The horn turns a servo's torque, 3.14 N m at stall, into a pull on steering links, outdoors and wet, 3,000 a year. Heights count from the shaft's top: below it run 4.0 mm of 25-tooth spline, 5.9 mm outside and 5.3 mm at the root, then 0.6 mm of run-out into a 6.0 mm journal, and a fixed boss 11.2 mm across ends at −5.2 mm; an M3 x 10 screw, on 1.5 mm of washers 6 mm across, enters the shaft's 5.8 mm deep thread. One link needs a 1.4 mm hole at 19.8 mm radius, and opposite it sits a slider with a tongue 2.8 mm wide and 1.0 mm deep, five vee teeth a side at 0.8 mm pitch, its middle link hole set at 12.7 to 15.1 mm radius, the others 3.2 mm either side, and a 1.4 mm screw from below 5.2 mm outboard of the middle one.

Spline socket, toothed bed and holes all come out of one mould in PA6-GF30, which does not rust and makes a cheap spare.

- **Hub:** 9.8 mm across, with its underside 0.4 mm above the boss. The spline flanks carry about 40 MPa at stall. The screw seat lies 3.8 mm above the shaft, so 4.7 mm of thread engages.
- **Plain arm:** 2.6 mm thick. At stall, 159 N at 19.8 mm bends it to about 62 MPa at the hub's edge. It has a second hole at 16.6 mm.
- **Slider arm:** 3.0 mm thick, with a bed 1.05 mm deep that has 0.05 mm of play a side and room for three steps inward. A 1.5 mm slot below passes the screw and the links at every setting.

The slot makes this arm the weak one. I estimate local peaks of 165 MPa at its ends at stall, where the nylon yields; that needs testing.

The model, in CadQuery:

```python
"""Horn. z = 0 is the underside of the hub, 4.8 mm below the shaft's top; only HORN_Z and SHAFT_TOP count from the servo's base."""

import math
import cadquery as cq

LEAD_IN = 0.3
SHAFT_TOP, SHAFT_HOLE = 44.5, 6.2
SPLINE_TEETH, SPLINE_D, SPLINE_L = 25, 5.9, 4  # standard 25-tooth servo spline
SPLINE_ROOT_D = 5.3
SPLINE_LAND = 0.17
HORN_Z, HUB_D, DRAFT, EDGE_R = 39.7, 9.8, 1, 0.2
PARTING, THICK_TOP, THIN_LOW, THIN_TOP = 5.2, 8.2, 4.4, 7
THICK_REACH, THICK_TIP_W, THICK_TIP_R = 22.6, 8.2, 4
THIN_REACH, THIN_TIP_W, THIN_TIP_R = 23.4, 7.9, 3.6
CONE_D, CONE_TOP_D, CONE_H = 8.8, 6.8, 0.9
WELL_D, WELL_FLOOR, HORN_HOLE = 6.4, 8.6, 3.2
GUSSET_W, GUSSET_REACH, GUSSET_LOW = 6, 7.5, 2
LINK_D, LINK_PITCH, OUTER_LINK = 1.4, 3.2, 19.8
SLIDER_Y = -15.1
RACK_PITCH, RACK_R, TONGUE_TEETH, SLIDER_STEPS = 0.8, 0.15, 5, 3  # the slider is set inward a tooth at a time, and so its three holes reach radii from 9.5 to 18.3, 0.8 apart
TONGUE_W, TONGUE_H, TONGUE_PLAY, SLOT_W = 2.8, 1, 0.1, 1.5  # the slot passes a link at every setting
SLIDER_SCREW_Y = -5.2


def polar(radius, angle):
    return radius * math.cos(angle), radius * math.sin(angle)


def spline_teeth():
    """The serration of a servo's shaft: square vees between narrow lands."""
    pitch, land = 2 * math.pi / SPLINE_TEETH, SPLINE_LAND / SPLINE_D
    corners = [(SPLINE_D, -land), (SPLINE_D, land), (SPLINE_ROOT_D, pitch / 2)]
    points = [polar(d / 2, k * pitch + turn) for k in range(SPLINE_TEETH) for d, turn in corners]
    return cq.Workplane("XY").polyline(points).close()


def arm_outline(reach, tip_w, tip_r):
    """Half of the hub, and one tapering arm toward +y."""
    outline = (
        cq.Workplane("XY")
        .polyline([(HUB_D / 2, 0), (tip_w / 2, reach), (-tip_w / 2, reach), (-HUB_D / 2, 0)])
        .threePointArc((0, -HUB_D / 2), (HUB_D / 2, 0))
        .close()
    )
    return cq.Sketch().face(outline.val()).vertices(">Y").fillet(tip_r).reset()


def arm(outline, top, taper):
    """One layer of an arm, from the parting line to a rounded edge."""
    return (
        cq.Workplane("XY", origin=(0, 0, PARTING))
        .placeSketch(outline)
        .extrude(top - PARTING, taper=taper)
        .edges(">Z" if top > PARTING else "<Z")
        .fillet(EDGE_R)
    )


def tongue_outline(steps=0, play=0):
    """The slider's tongue about its middle hole, or its bed with room for so many steps: rounded vees in the middle, plain round ends."""
    travel, teeth, half = steps * RACK_PITCH, TONGUE_TEETH + steps, (TONGUE_W + play) / 2
    side = [(half + k % 2 * RACK_PITCH / 2, travel - k * RACK_PITCH / 2) for k in range(2 * teeth + 1)]
    side.append((half, SLIDER_SCREW_Y))
    outline = (
        cq.Workplane("XY")
        .polyline(side)
        .threePointArc((0, SLIDER_SCREW_Y - half), (-half, SLIDER_SCREW_Y))
        .polyline([(-x, y) for x, y in reversed(side)])
        .threePointArc((0, travel + half), (half, travel))
        .close()
    )
    return cq.Sketch().face(outline.val()).vertices("not <Y").fillet(RACK_R).reset()


socket, lean = SHAFT_TOP - HORN_Z, math.tan(math.radians(DRAFT))
thick_arm = arm_outline(THICK_REACH, THICK_TIP_W, THICK_TIP_R)
thin_arm = arm_outline(THIN_REACH, THIN_TIP_W, THIN_TIP_R)
horn = (
    arm(thick_arm, THICK_TOP, DRAFT)
    .rotate((0, 0, 0), (0, 0, 1), 180)
    .union(arm(thin_arm, THIN_TOP, 2 * DRAFT))
    .union(arm(thin_arm, THIN_LOW, 6 * DRAFT))
)
hub = cq.Solid.makeCone(HUB_D / 2 - 0.15 - THIN_LOW * lean, HUB_D / 2 - 0.15 + EDGE_R * lean, THIN_LOW + EDGE_R)
gusset = (
    cq.Workplane("YZ")
    .polyline([(0, THIN_LOW), (0, GUSSET_LOW), (HUB_D / 2 - 1.4, GUSSET_LOW), (GUSSET_REACH, THIN_LOW)])
    .close()
    .extrude(GUSSET_W / 2, both=True)
)
cone = cq.Solid.makeCone(CONE_D / 2, CONE_TOP_D / 2, CONE_H, cq.Vector(0, 0, THICK_TOP))
horn = horn.union(hub).union(gusset).union(cone)

well = cq.Workplane("XY", origin=(0, 0, WELL_FLOOR)).circle(WELL_D / 2).extrude(CONE_H)
screw_hole = cq.Workplane("XY").circle(HORN_HOLE / 2).extrude(WELL_FLOOR)
link_holes = (
    cq.Workplane("XY")
    .pushPoints([(0, OUTER_LINK), (0, OUTER_LINK - LINK_PITCH)])
    .circle(LINK_D / 2)
    .extrude(WELL_FLOOR)
)
horn = horn.cut(well).cut(screw_hole).cut(link_holes)

# Socket for the 25-tooth spline, a push fit behind a plain lead-in
horn = horn.cut(spline_teeth().extrude(socket))
horn = horn.cut(cq.Solid.makeCone(SHAFT_HOLE / 2 + LEAD_IN, SHAFT_HOLE / 2, socket - SPLINE_L))

# Toothed bed of the slider, and the narrow slot for its screw and the link
bed = (
    cq.Workplane("XY", origin=(0, SLIDER_Y, THICK_TOP))
    .placeSketch(tongue_outline(SLIDER_STEPS, TONGUE_PLAY))
    .extrude(-TONGUE_H - TONGUE_PLAY / 2)
)
inner = LINK_PITCH + SLIDER_STEPS * RACK_PITCH
slot = (
    cq.Workplane("XY", origin=(0, SLIDER_Y + (inner + SLIDER_SCREW_Y) / 2, PARTING))
    .slot2D(inner - SLIDER_SCREW_Y + SLOT_W, SLOT_W, 90)
    .extrude(THICK_TOP - PARTING)
)
horn = horn.cut(bed).cut(slot)

result = horn
```
